In a miniature actuator, this piece passes the lead screw's thrust to a ball bearing and sets the screw's end play. Distances are forward from the bearing's front face.

- The screw's collar has an M3 x 0.5 thread from 0.5 mm behind that face to 1.75 mm ahead of it.
- Bearing washer: bore 3 mm, 5.8 mm across, ball circle 4.5 mm. It turns with the screw.
- The drive nut's flat rear face has a recess, 3.2 mm across and 0.5 mm deep, that clears the collar. The face comes to 1.55 mm in normal use. This piece must stop it at 1.3 mm.
- The surrounding bore is 6.8 mm.
- Thrust on the bearing is 100 N; the stop may see 140 N.
- End play has to be set to 0.01 mm, with nothing pressed through the balls.
- It must be reachable with a spanner and stay put at 2,160 rpm.
- Needed: 1,500 a year.

A pressed collar would send its fitting force through the balls, so I make a small nut. On a 0.5 mm pitch, 0.01 mm of end play is 7° of turn, which can be set by hand; thread locker then holds it.

It is turned from 42CrMo4, with thread and bearing face cut in one chucking so that they run square to each other. The length of 1.3 mm puts the front face where the drive nut has to stop. It holds 2.6 turns of thread, and 100 N shear them with about 10 MPa.

The outside is 5.4 mm, inside the bearing washer's edge and 0.7 mm clear of the bore. Two flats for the spanner run the whole length, 4.5 mm apart. Any narrower and the face would no longer reach the ball circle. The front edge has a 0.15 mm chamfer.

The part in CadQuery (millimetres):

```python
"""Retainer. Its front face lies on z = 0 and z runs rearward, so the face toward the bearing is at z = 1.3."""

import cadquery as cq

FINE_LEAD = 0.15
SCREW_D = 3
RETAINER_D, RETAINER_L, RETAINER_FLATS = 5.4, 1.3, 4.5  # a nut on the collar's thread, run up until the end play is 0.01, and locked


def two_flats(across, length):
    """What a mill takes off a round, from z = 0 up, to leave two flats for a spanner."""
    return (
        cq.Workplane("XY")
        .rarray(2 * across, 1, 2, 1)
        .rect(across, 2 * across)
        .extrude(length)
    )


retainer = (
    cq.Workplane("XY")
    .circle(RETAINER_D / 2)
    .extrude(RETAINER_L)
    .faces("<Z")
    .edges()
    .chamfer(FINE_LEAD)
    .cut(two_flats(RETAINER_FLATS, RETAINER_L))
    .faces(">Z")
    .workplane(origin=(0, 0, RETAINER_L))
    .hole(SCREW_D)
)

result = retainer
```
